Between the last two joints of a robot arm sits a housing that turns with one and holds the drive of the other. With z along the tool axis from the drive's seat face, the drive's housing is 50 mm in diameter and 53.5 mm long; its 44 mm circuit board and its brake reach on to z = 63.5. It has eight M2.5 radial threads at z = 5.5, 45° apart, except that the one at 180° stands at 193°. A 57 mm rubber ring, 10.5 mm wide, hides the screws. The previous joint's axis crosses at z = 51; its 46 mm output flange bears at x = −41 with six M3 threads on a 38 mm circle, the first toward +y, and a 3 mm dowel 15° from there toward −z. Its 52.5 mm clamp ring reaches inward to x = −47. A plastic hood, caught at ±y at z = 69.7, closes the top along a 100 mm arc that peaks at z = 88 at the back, and the front beyond x = 9.7 down to z = 26. Peak torque is 23 N m about either axis. Dust and splashes must stay out; 1,500 a year.

Two crossing barrels with a closed web between them can't be drawn from a plain die, so this is a gravity die casting in A356 with one sand core, parted through both axes, then machined and painted.

The tool barrel is 57 mm across, 3 mm thick where cored and 2.3 mm under the rubber ring. The 50 mm bore is run 54.5 mm deep, along the whole drive housing, in case the core has shifted. The other barrel is 59 mm at its joint and narrows as it runs in, with a 4 mm blend.

A 4 mm web takes the output flange, with an 18 mm hole for the wires. At 23 N m each of the six M3 screws sees 23 / (6 × 0.019) = 200 N sideways.

For the hood, a disc cutter leaves two catch pockets and a groove behind the window's lower edge. Two small cast ribs beside the pockets stop it sliding forward.

The part in CadQuery (millimetres):

```python
"""Second wrist."""

import math
import cadquery as cq

WRIST_LENGTH = 110
J5_GAP, J6_GAP = 61, 51  # joint gaps, from the axis before
GAP = 0.4  # between two links
CLEARANCE = {2.5: 2.9, 3: 3.4}
SUNK_HEAD = {2.5: 5.6}  # ISO 10642
DOWEL_D = 3
DOWEL_ANGLE = 15
LEAD_IN = 0.4
PRESS = 0.02

# The small module: its origin is the face of the link that holds it; its output lies at -z, its drive board at +z.
SMALL_D = 50  # housing
CUP = 8  # flexspline, from its boss to the circular spline
SPLINE = 6  # width of the circular spline
STACK = 12  # motor laminations
OUT_SCREW, OUT_SCREWS = 3, 6  # output flange to the next link
SIDE_SCREW = 2.5  # radial, under the band
SIDE_SHIFT = 13  # one of them stands out of step, so that the module goes into its link one way only
CLAMP_T = 2
ROLLER_WIDTH = 8
CLAMP_OVER = 1.25
FLANGE_FACE = -8
FLANGE_UNDER = 2
OUT_INSET = 6
HUB_T = 2
SIDE_SCREWS, SIDE_Z, SIDE_SUNK = 8, 5.5, 0.2  # radial screws
WINDING = 3
WINDING_ROOM = 0.8
BALL_WIDTH = 4
STAR_T = 1.5
STAR_LIFT = 3.7
STAR_ROOM = 0.5
PLATE_T = 4
SEAT_DEPTH, RECESS_PLAY, WEB_T, WEB_HOLE = 12, 0.4, 4, 18  # in the links

FLANGE_D = SMALL_D - 2 * FLANGE_UNDER
FLANGE_BACK = -CLAMP_T - 0.5
SPLINE_Z = ROLLER_WIDTH + HUB_T + CUP
MOTOR_Z = SPLINE_Z + SPLINE
STACK_Z = MOTOR_Z + BALL_WIDTH + WINDING_ROOM + WINDING
STAR_Z = STACK_Z + STACK + STAR_LIFT
PLATE_Z = STAR_Z + STAR_T + STAR_ROOM

WALL = 3
SMALL_BARREL = 59
TOOL_D = 57
TICK_WIDTH, TICK_LENGTH, TICK_DEPTH = 1, 3, 0.3  # joint zero
BAND_SEAT, BAND_WIDTH = 54.6, 10.5
CATCH_WIDTH = 10
CATCH_LENGTH = 15
CATCH_BARB, CATCH_NOSE, CATCH_RAMP = 0.8, 2.6, 75  # of the hood's catches; its seal can't cam so steep a ramp back
POCKET_D, POCKET_WIDTH, POCKET_DEPTH, POCKET_RUN = 16, 3, 1.2, 6  # for the catches
LUG_PLAY = 0.15
WRIST_BLEND = 4
WRIST_WAIST = 2.4
HOOD_Z = 88
HOOD_SWEEP = 100
HOOD_STOP = 3, 3.5, 12  # ribs that keep it from sliding forward
TONGUE_ARC = 80
TONGUE_Z = 22
TONGUE_SEAT = 52.6
APRON_X = 9.7
APRON_Z = 26
APRON_CORNER = 5

SOCKET_X, SOCKET_Z = J5_GAP - WRIST_LENGTH, J6_GAP
SECOND_SOCKET = cq.Plane(origin=(SOCKET_X, 0, SOCKET_Z), xDir=(0, 1, 0), normal=(-1, 0, 0))
SECOND_BORE = PLATE_Z + PLATE_T + 1  # bored along the whole module, in case the sand core has shifted


def turned(points):
    """A half section of (r, z) points, turned about Z."""
    return cq.Workplane("XZ").polyline(points).close().revolve(360, (0, 0, 0), (0, 1, 0))


def socket_disc(d, z0, z1):
    return cq.Workplane(SECOND_SOCKET).workplane(offset=z0).circle(d / 2).extrude(z1 - z0)


def chord(r, width):
    """How far from a barrel's axis the corners of a catch or lug meet its wall."""
    return math.sqrt(r ** 2 - (width / 2) ** 2)


def hood_seam(x):
    return HOOD_Z - HOOD_SWEEP + math.sqrt(HOOD_SWEEP ** 2 - (x + TOOL_D / 2) ** 2)


def side_barrel(wall=0.0):
    """It narrows as it runs into the upright barrel."""
    end = SOCKET_X + GAP
    height = SMALL_BARREL / 2 - wall + 0.1
    return (
        cq.Workplane(cq.Plane(origin=(end, 0, SOCKET_Z), xDir=(0, 0, 1), normal=(-1, 0, 0)))
        .ellipse(height, SMALL_BARREL / 2 - wall)
        .workplane(offset=end)
        .ellipse(height, (TOOL_D - WRIST_WAIST) / 2 - wall)
        .loft()
    )


def tee(wall=0.0):
    barrel = cq.Workplane("XY", origin=(0, 0, -2)).circle(TOOL_D / 2 - wall).extrude(102)
    return barrel.union(side_barrel(wall))


CATCH_Y = chord(TOOL_D / 2 - WALL, CATCH_WIDTH) + 0.1
CATCH_Z = hood_seam(CATCH_WIDTH / 2 + 1)


def hood_space():
    """The second wrist's open top and front window, seen from the side."""
    return (
        cq.Workplane("XZ")
        .moveTo(-TOOL_D, hood_seam(-TOOL_D))
        .threePointArc((0, hood_seam(0)), (APRON_X - 0.4, hood_seam(APRON_X - 0.4)))
        .lineTo(APRON_X + 0.4, APRON_Z)
        .lineTo(TOOL_D, APRON_Z)
        .lineTo(TOOL_D, 120)
        .lineTo(-TOOL_D, 120)
        .close()
        .extrude(TOOL_D, both=True)
        .edges("|Y")
        .edges(cq.selectors.BoxSelector((APRON_X - 1, -1, 0), (APRON_X + 1, 1, 110)))
        .fillet(APRON_CORNER)
    )


def second_room():
    room = (
        tee(WALL)
        .cut(socket_disc(SMALL_BARREL, FLANGE_FACE - WEB_T, 5))
        .cut(cq.Workplane("XY", origin=(0, 0, -5)).circle(SMALL_BARREL / 2).circle(SMALL_D / 2).extrude(SEAT_DEPTH + 6))
        .union(socket_disc(WEB_HOLE, FLANGE_FACE - WEB_T - 1, 2))
    )
    stops = (
        cq.Workplane("XY", origin=(CATCH_WIDTH / 2 + LUG_PLAY, 0, CATCH_Z))
        .pushPoints([(0, CATCH_Y), (0, -CATCH_Y)])
        .box(*HOOD_STOP, centered=(False, True, True))
    )
    return room.cut(stops)


def seat_cut():
    """What is machined off a barrel that holds a module: its bore, its face and the band's seat."""
    seat, bore = BAND_SEAT / 2, SMALL_D / 2
    return turned([
        (0, -3), (TOOL_D / 2 + 3, -3), (TOOL_D / 2 + 3, BAND_WIDTH), (seat, BAND_WIDTH),
        (seat, 0.3), (seat - 0.3, 0), (bore + LEAD_IN, 0), (bore, LEAD_IN),
        (bore, SECOND_BORE), (0, SECOND_BORE),
    ])


def tongue_seat():
    """The track of a disc cutter, behind the window's lower edge."""
    middle, r = (TONGUE_SEAT - POCKET_D) / 2, POCKET_D / 2
    a = math.radians(TONGUE_ARC / 2)
    c, s = math.cos(a), math.sin(a)
    inner, outer = middle - r, middle + r
    return (
        cq.Workplane("XY", origin=(0, 0, TONGUE_Z - 0.5))
        .moveTo(outer * c, -outer * s)
        .threePointArc((outer, 0), (outer * c, outer * s))
        .threePointArc((middle * c - r * s, middle * s + r * c), (inner * c, inner * s))
        .threePointArc((inner, 0), (inner * c, -inner * s))
        .threePointArc((middle * c - r * s, -middle * s - r * c), (outer * c, -outer * s))
        .close()
        .extrude(APRON_Z - TONGUE_Z + 1)
    )


def socket_cut():
    """The pilot for an output flange, and room for the clamp ring."""
    pilot, recess = FLANGE_D / 2, SMALL_D / 2 + CLAMP_OVER + RECESS_PLAY
    cut = turned([
        (0, FLANGE_FACE), (pilot, FLANGE_FACE), (pilot, FLANGE_BACK - LEAD_IN), (pilot + LEAD_IN, FLANGE_BACK),
        (recess, FLANGE_BACK), (recess, 1), (0, 1),
    ])
    return cq.Workplane(obj=cut.val().moved(cq.Location(SECOND_SOCKET)))


def pockets():
    """Where the barbs lie: the track of a disc cutter."""
    top = CATCH_Z + CATCH_NOSE - CATCH_LENGTH + CATCH_BARB / math.tan(math.radians(CATCH_RAMP))
    y = CATCH_Y + POCKET_DEPTH - POCKET_D / 2
    return (
        cq.Workplane("XY", origin=(0, 0, top))
        .pushPoints([(0, y), (0, -y)])
        .slot2D(POCKET_RUN + POCKET_D, POCKET_D)
        .extrude(-POCKET_WIDTH)
    )


wrist = (
    tee()
    .edges(cq.selectors.BoxSelector((-35, -35, 15), (0, 35, 90), boundingbox=True))  # where the barrels meet
    .fillet(WRIST_BLEND)
    .cut(second_room())
    .cut(hood_space())
    .cut(seat_cut())
    .cut(tongue_seat())
    .cut(socket_cut())
    .cut(pockets())
)

# radial screws; the one under the other barrel is out of step, so that the drive goes in one way only
hole_r = CLEARANCE[SIDE_SCREW] / 2
sink_r = SUNK_HEAD[SIDE_SCREW] / 2 + SIDE_SUNK
depth = (BAND_SEAT - SMALL_D) / 2 + 0.3
side_hole = (
    turned([(0, 0.3), (sink_r + 0.3, 0.3), (hole_r, hole_r - sink_r), (hole_r, -depth - 0.01), (0, -depth - 0.01)])
    .rotate((0, 0, 0), (0, 1, 0), 90)
    .translate((BAND_SEAT / 2, 0, SIDE_Z))
)
for k in range(SIDE_SCREWS):
    angle = 180 + k * 360 / SIDE_SCREWS + (0 if k else SIDE_SHIFT)
    wrist = wrist.cut(side_hole.rotate((0, 0, 0), (0, 0, 1), angle))

# output flange's screws and dowel
out_r = SMALL_D / 2 - OUT_INSET
flange = cq.Workplane(SECOND_SOCKET).workplane(offset=FLANGE_FACE)
screw_holes = (
    flange.polarArray(out_r, 0, 360, OUT_SCREWS)
    .circle(CLEARANCE[OUT_SCREW] / 2)
    .extrude(WEB_T + 0.01, both=True)
)
dowel_a = math.radians(DOWEL_ANGLE)
dowel_hole = (
    cq.Workplane(SECOND_SOCKET).workplane(offset=FLANGE_FACE)
    .moveTo(out_r * math.cos(dowel_a), out_r * math.sin(dowel_a))
    .circle((DOWEL_D + PRESS) / 2)
    .extrude(WEB_T + 0.01, both=True)
)
wrist = wrist.cut(screw_holes).cut(dowel_hole)

# zero marks, on the +y side of each barrel
run = 0.2
tool_tick = (
    cq.Workplane("XY", origin=(0, TOOL_D / 2 - TICK_DEPTH, BAND_WIDTH - run))
    .box(TICK_WIDTH, 2, TICK_LENGTH + run, centered=(True, False, False))
)
socket_tick = (
    cq.Workplane("XY", origin=(SOCKET_X + GAP - run, SMALL_BARREL / 2 - 0.1 - TICK_DEPTH, SOCKET_Z))
    .box(TICK_LENGTH + run, 2, TICK_WIDTH, centered=(False, False, True))
)
wrist = wrist.cut(tool_tick).cut(socket_tick)

result = wrist
```
